We need 600 cams a year to turn a gripper piston's 12.8 mm stroke into 10 mm of travel at three jaws, 120° apart. Heights start at the stem's lower end with the cam down: the stem sits 2.8 mm deep in the piston's 18 mm seat, held by an M10 bolt reaching 16.1 mm up, and runs in an 18 mm bush from 15.8 to 21.8 and a rod seal above it; the head's chamber has its floor at 27.3, a cover at 52.8, a 26 mm core and three arms 14.06 wide to radius 36. Each jaw's underside lies at 33.8 and has a T-groove 16 wide and 5 deep behind lips 5 thick and 7.4 apart, leaning inward 38.7° from vertical, its back at radius 30 there; thrust is 3.0 kN up and 2.9 kN down, all of it on one jaw at worst, in grease.

One jaw may take the full 3.0 kN, or 4.8 kN across the slope, on a small sliding face. I choose case-hardened 16MnCr5, in one piece with the stem. The blank is turned; arms and hooks are milled on an indexer, which sets the 120°.

The head is 11.7 mm high: the chamber's 25.5 mm less the stroke and 0.5 mm of clearance at each end. Each hook is 13.4 mm wide and 4.8 mm thick, for 0.2 mm of play, on a 5 mm web. Fillets of 16 mm join the arms and still clear the chamber's core.

The stem is ground to 17.97 mm after hardening, while the hooks hold the piece, so both stay true. A run-out under the head frees the wheel, and a 20° lead-in passes the rod seal. The M10 thread starts 4.5 mm up, clear of the bolt's thread run-out, and engages 11.6 mm.

The part in build123d (millimetres):

```python
"""Cam. Origin: the end of the stem; the first arm points along x.

The constants ending in _Z, HEAD_TOP and the z of slope_r are heights above the gripper's mounting face, which lies CAM_Z = 22.2 below the origin.
"""

import math
from build123d import *

JAW_STROKE = 10
PISTON_STROKE = 12.8
BACKLASH = 0.25  # of a jaw on its hook; the air always holds one side in contact, and the slope makes up the lost travel
WEDGE = math.degrees(math.atan((JAW_STROKE + BACKLASH) / PISTON_STROKE))  # slope of the hooks from the axis
JAW_ANGLES = (60, 180, 300)
LEAD, HOLE_EDGE = 0.5, 0.3  # chamfers round the head's underside, and at the mouth of the bolt's hole
DRILL_POINT = 140
BODY_H = 77
RING_Z = 3
ROD_D = 18
CHAMBER_Z = 49.5
JAW_Z = 56
HOOK_R = 30  # where the back of a closed jaw's groove meets its underside
HOOK_GROOVE_H = 5
LIP_T = 5
HOOK_W, WEB_W, LIP_PLAY = 13.4, 5, 0.5  # T-head of a cam arm
HOOK_PLAY = round(BACKLASH * math.cos(math.radians(WEDGE)), 1)
ROOT_R = 1  # at the roots of lips and hooks
TIP_LAND = 0.5
CAM_D, CAM_FILLET, CAM_CLEAR = 60, 16, 0.5
STEM_PLAY = 0.03
STEM_D = ROD_D - STEM_PLAY
STEM_LEAD, STEM_LEAD_ANGLE = 1.2, 20  # passes the rod seal
STEM_RELIEF_W, STEM_RELIEF_D, STEM_RELIEF_R = 2, 17.5, 0.4  # DIN 509 E run-out for the grinding wheel
M10, M10_PITCH, M10_DEPTH, M10_DRILLED = 10, 1.5, 19, 24
SHANK_BORE_D, SHANK_BORE_DEPTH = 10.2, 4.5  # clears the run-out of the bolt's thread, so that its head seats on the piston
RING_T = 2.5
CAP_Z, CAP_H = RING_Z + RING_T, 6
PISTON_Z = CAP_Z + CAP_H
PISTON_H = 13.5
SEAT_DEPTH = 2.8  # takes the end of the stem
CAM_Z = PISTON_Z + PISTON_H - SEAT_DEPTH
STEM_L = CHAMBER_Z + CAM_CLEAR - CAM_Z
COVER_T = 2
HEAD_Z, HEAD_TOP = CAM_Z + STEM_L, BODY_H - COVER_T - CAM_CLEAR - PISTON_STROKE
CAM_H = HEAD_TOP - HEAD_Z
ON_BASE = (Align.CENTER, Align.CENTER, Align.MIN)


def slope_plane(x, z):
    """A plane across the hooks through (x, 0, z): its x is sideways, its y points out of the slope, its z up the slope."""
    return Plane(origin=(x, 0, z), x_dir=(0, -1, 0), z_dir=(-math.sin(math.radians(WEDGE)), 0, math.cos(math.radians(WEDGE))))


def slope_r(z, depth):
    """With the jaws closed, the radius at height z of a sloping face that lies so deep under the back of the groove."""
    return HOOK_R - (z - JAW_Z) * math.tan(math.radians(WEDGE)) - depth / math.cos(math.radians(WEDGE))


def tapped_hole(d, core, depth, drilled, point=DRILL_POINT):
    """What drill, countersink and tap take out, from z = 0 downward."""
    tip = drilled + core / 2 / math.tan(math.radians(point / 2))
    with BuildPart() as hole:
        with BuildSketch(Plane.XZ):
            Polygon((0, 0), (0, -tip), (core / 2, -drilled), (core / 2, -depth), (d / 2, -depth), (d / 2, -HOLE_EDGE), (d / 2 + HOLE_EDGE, 0), align=None)
        revolve(axis=Axis.Z)
    return hole.part


CAM_SLOPE = slope_plane(HOOK_R, JAW_Z - CAM_Z)  # through the back of a closed jaw's groove, in the cam's coordinates
HOOK_TIP = slope_r(HEAD_TOP - TIP_LAND, HOOK_GROOVE_H)


def flank_groove():
    """The room for both lips in the first arm's flanks: the hook's underside, with its land, is one wall of each."""
    low, high, inner = HEAD_Z - CAM_H / 2, HEAD_TOP + CAM_H / 2, HOOK_GROOVE_H + LIP_T + LIP_PLAY
    outline = [(slope_r(low, inner), low), (slope_r(low, HOOK_GROOVE_H), low), (HOOK_TIP, HEAD_TOP - TIP_LAND), (HOOK_TIP, high), (slope_r(high, inner), high)]
    with BuildPart() as groove:
        with BuildSketch(Plane.XZ.offset(WEB_W / 2)):
            Polygon(*[(r, z - CAM_Z) for r, z in outline], align=None)
        extrude(amount=HOOK_W / 2)
        fillet(groove.edges().group_by(Axis.Y)[-1], ROOT_R)
        mirror(about=Plane.XZ)
    return groove.part


bolt_thread = tapped_hole(M10, M10 - M10_PITCH, M10_DEPTH, M10_DRILLED)
grooves = flank_groove()
stem, relief = STEM_D / 2, STEM_RELIEF_D / 2
with BuildPart() as cam:
    # Three-armed head, with a lead-in all round its underside
    with BuildSketch(Plane.XY.offset(STEM_L)) as head:
        with PolarLocations(0, len(JAW_ANGLES)):
            Rectangle(CAM_D, HOOK_W, align=(Align.MIN, Align.CENTER))
        fillet([v for v in head.vertices() if math.hypot(v.X, v.Y) < HOOK_W], CAM_FILLET)
        Circle(CAM_D / 2, mode=Mode.INTERSECT)
    extrude(amount=CAM_H)
    chamfer(cam.edges().group_by(Axis.Z)[0], LEAD)
    # On each arm the hook's back, and a groove in each flank; the closed cam bears on the lips, so the play lies behind the hook
    for place in PolarLocations(0, len(JAW_ANGLES)):
        with BuildSketch(Plane(place * CAM_SLOPE.location)):
            with Locations((0, -HOOK_PLAY)):
                Rectangle(2 * HOOK_W, CAM_H, align=(Align.CENTER, Align.MIN))
        extrude(amount=2 * CAM_H, both=True, mode=Mode.SUBTRACT)
    with PolarLocations(0, len(JAW_ANGLES)):
        add(grooves, mode=Mode.SUBTRACT)
    # Stem
    with BuildSketch(Plane.XZ):
        Polygon((0, 0), (stem - STEM_LEAD * math.tan(math.radians(STEM_LEAD_ANGLE)), 0), (stem, STEM_LEAD), (stem, STEM_L - STEM_RELIEF_W),
                (relief, STEM_L - STEM_RELIEF_W / 2), (relief, STEM_L), (0, STEM_L), align=None)
    revolve(axis=Axis.Z)
    fillet(cam.edges().filter_by(GeomType.CIRCLE).filter_by_position(Axis.Z, STEM_L, STEM_L).sort_by(SortBy.RADIUS)[0], STEM_RELIEF_R)
    with Locations(Rot(180, 0, 0)):
        add(bolt_thread, mode=Mode.SUBTRACT)
    Cylinder(SHANK_BORE_D / 2, SHANK_BORE_DEPTH, align=ON_BASE, mode=Mode.SUBTRACT)

result = cam.part
```
